A syringe stands in a well in the synthesizer's deck, and the plastic foot under its tip needs more depth than the deck has. We want a liquid-tight bottom for that well.

Measured down from the deck's top: the well is 15 across to a depth of 13, where it steps in to 13.5 and runs out through the underside at 15. The syringe's tip ends at 11. Its foot needs 12 of free depth below that and 11.5 of free width. The deck is black anodised aluminium. Below it, 30 mm are free.

The syringe's force goes into the deck, so the cup carries only the foot's weight and any spilt acid, which is wiped out. It stays in for life. 80 a year.

The step in the well is a ready-made seat, so the cup hangs on it by a rim. Rim 14.9 and body 13.4 leave 0.1 on the diameter for adhesive, which holds the cup and seals it all round.

The rim is 2 high, from 13 up to 11 below the deck's top, so it ends level with the syringe's tip. The bore is 11.5 wide and 12 deep, as the foot asks. That leaves a wall of 0.95 and, with a floor of 1.5, a cup 13.5 high that reaches 9.5 below the deck.

Every surface is round, so it is turned from 6061-T6 bar and hollowed with a flat drill, which leaves a flat floor to wipe. Black anodising matches the deck. A 0.4 chamfer at the bottom leads it into the hole.

CAD program (build123d, mm):

```python
"""Well cup. Hangs by its rim in the syringe's well, bonded all round; origin in its floor"""

from build123d import *

DECK_Z = 52
WELL_D = 15
WELL_DEEP = 13
WELL_WAY, WELL_CUP_BORE, WELL_CUP_PLAY = 13.5, 11.5, 0.1  # a bonded cup carries the well on under the deck
WELL_FLOOR_Z, WELL_FLOOR_T, WELL_RIM_T = 29, 1.5, 2  # the kit's syringe foot has 12 of room under the Luer tip
LEAD_IN = 0.4


def turned(*outline):
    """A body of revolution about z from (radius, z) corners, added to the open part."""
    with BuildSketch(Plane.XZ) as section:
        Polygon(*outline, align=None)
    revolve(section.sketch, Axis.Z)


rim, body, hole = (WELL_D - WELL_CUP_PLAY) / 2, (WELL_WAY - WELL_CUP_PLAY) / 2, WELL_CUP_BORE / 2
ledge = DECK_Z - WELL_DEEP - WELL_FLOOR_Z
with BuildPart() as cup:
    turned((0, -WELL_FLOOR_T), (body - LEAD_IN, -WELL_FLOOR_T), (body, LEAD_IN - WELL_FLOOR_T), (body, ledge), (rim, ledge), (rim, ledge + WELL_RIM_T),
           (hole, ledge + WELL_RIM_T), (hole, 0), (0, 0))

result = cup.part
```
